Stone flung about under a crusher's rotor would soon wear through the base's side walls, so each wall needs a replaceable shield below the shaft. Taking y from the foot's front edge and z from its underside, neighbouring shields end at y 607 and begin again at y 1093; the foot's top is at z 25 and the shield above starts at z 648. A 180 mm shaft passes at y 850, z 645. The wall behind has 22 mm holes at (770, 300), (930, 300) and (850, 110). A loose 11 kg plate, flush with the wall, closes the gap under the shaft and hangs on this shield alone, by 22 mm holes at (725, 442), (975, 442), (725, 506) and (975, 506). The wall's face is 40 mm from the ends of the rotor's bars, and nothing may stand proud into that gap. Make 200 a year, for left and right walls.

Wear is the main duty, so the part is plain 450 HB plate, 30 mm thick. That leaves 10 mm to the bars. It is plasma-cut, then drilled and countersunk.

The plate is 474 x 614 mm with a half-round cut of 95 mm radius at the top, which clears the shaft by 5 mm. At about 65 kg it is a hoist job. Three bolts fix it to the wall, and the four upper ones carry the closing plate. All seven holes lie evenly about y 850, so one shape fits both walls.

The bolt heads must hold while the plate gets thinner. Each hole is opened to 38 mm from the front, and its cone lies between 14 and 6 mm from the back. The heads sit deep and keep their full grip until about 13 mm of plate remains. A 9 mm hole in each seat, beside the bolt's own, takes the nib that stops the bolt from turning.

The part in build123d (millimetres):

```python
"""Base liner B, drawn flat: x here is the brief's y, and y here is the brief's z, upward."""

from math import cos, radians, sin
from build123d import *

WALL = 20
LINER = 30
LINER_GAP = 6
AXIS_Y, AXIS_Z = 850, 645
AXIS = (AXIS_Y, AXIS_Z)
REAR_IN = 1965  # inner face of the rear walls
CLEAR = {5: 5.5, 12: 13.5, 16: 18, 20: 22, 24: 26, 36: 37, 48: 52}
LINER_BOLT = 20
LINER_SEAT = 38
LINER_LAND = 6  # from a liner's back to the cone that the head bears on; it holds in full until 13 of the plate are left
NIB_HOLE = (9, 13)
FOOT_T = 25
FRONT_OUT = 125
FRONT_IN = FRONT_OUT + WALL
NOTCH_BOLTS = [(AXIS_Y + v, z) for v in (-125, 125) for z in (442, 506)]
RING_IN = 93
BOLT_WAY = 48
ROTOR_LOCK_ANGLE = 125
ROTOR_LOCK_R = 360
BASE_TILES = [
    (178, 610, FOOT_T, AXIS_Z, [(433, 560), (250, 300), (433, 110)]),
    (610, 1090, FOOT_T, AXIS_Z, [(770, 300), (930, 300), (AXIS_Y, 110)]),
    (1090, 1510, FOOT_T, AXIS_Z, [(1250, 110), (1400, 110), (1300, 560)]),
    (1510, 1932, FOOT_T, AXIS_Z, [(1640, 110), (1640, 560), (1850, 320)]),
]
THIRD_AXLE = (1790, 530)
TUBE_D = 130
BOSS_WAY = TUBE_D + 30  # in a liner, round a boss and its weld


def step(point, angle, ahead, left=0.0):
    """The point so far ahead of another at an angle, and so far to the left."""
    c, s = cos(radians(angle)), sin(radians(angle))
    return (point[0] + ahead * c - left * s, point[1] + ahead * s + left * c)


def box(u0, u1, v0, v1, radius=0):
    return [(u0, v0, radius), (u1, v0, radius), (u1, v1, radius), (u0, v1, radius)]


ROTOR_LOCK = step(AXIS, ROTOR_LOCK_ANGLE, ROTOR_LOCK_R)
LINER_CONE = LINER_LAND + (LINER_SEAT - CLEAR[LINER_BOLT]) / 2


def outline(corners):
    """A face through corners (u, v) or (u, v, radius)."""
    points = [c[:2] for c in corners]
    if sum(a[0] * b[1] - b[0] * a[1] for a, b in zip(points, points[1:] + points[:1])) < 0:
        points.reverse()
    with BuildSketch() as face:
        Polygon(*points, align=None)
        for u, v, *radius in corners:
            if any(radius):
                fillet(face.vertices().sort_by_distance((u, v, 0))[0], radius[0])
    return face.sketch


def plate(shape, thickness, holes=(), windows=()):
    """A flat plate on z = 0, with round holes (u, v, d) and windows."""
    face = outline(shape) if isinstance(shape, list) else shape
    openings = [outline(w) for w in windows]
    with BuildPart() as piece:
        with BuildSketch():
            add(face)
            for opening in openings:
                add(opening, mode=Mode.SUBTRACT)
            for u, v, d in holes:
                with Locations((u, v)):
                    Circle(d / 2, mode=Mode.SUBTRACT)
        extrude(amount=thickness)
    return piece.part


def spun(profile):
    """A turned piece about z, from its half section (r, z)."""
    section = outline(profile)
    with BuildPart() as piece:
        with BuildSketch(Plane.XZ):
            add(section)
        revolve(axis=Axis.Z)
    return piece.part


def liner(shape, bolts, thickness=LINER):
    """A wear plate with its back on z = 0. The bolts' heads bear near the back, each with its nib toward +y."""
    blank, bore = plate(shape, thickness), CLEAR[LINER_BOLT] / 2
    seat = spun([(0, 0), (bore, 0), (bore, LINER_LAND), (LINER_SEAT / 2, LINER_CONE), (LINER_SEAT / 2, thickness), (0, thickness)])
    with BuildPart() as piece:
        add(blank)
        with Locations(*[(u, v + NIB_HOLE[1]) for u, v in bolts]):
            Hole(NIB_HOLE[0] / 2)
        with Locations(*bolts):
            add(seat, mode=Mode.SUBTRACT)
    return piece.part


def side_liner(area, tile, windows=()):
    """The part of a wall's lined area that lies in a tile's box, for the left wall."""
    y0, y1, z0, z1, bolts = tile
    half = LINER_GAP / 2
    faces = [outline(shape) for shape in (area, box(y0 + half, y1 - half, z0 + half, z1 - half), *windows)]
    with BuildSketch() as face:
        add(faces[0])
        add(faces[1], mode=Mode.INTERSECT)
        for window in faces[2:]:
            add(window, mode=Mode.SUBTRACT)
        for at, d in ((AXIS, 2 * RING_IN + 4), (THIRD_AXLE, BOSS_WAY), (ROTOR_LOCK, BOLT_WAY)):
            with Locations(at):
                Circle(d / 2, mode=Mode.SUBTRACT)
    return liner(face.sketch, bolts)


k = 1
more = NOTCH_BOLTS

*bounds, bolts = BASE_TILES[k]

result = side_liner(box(FRONT_IN, REAR_IN, FOOT_T, AXIS_Z), (*bounds, [*bolts, *more]))
```
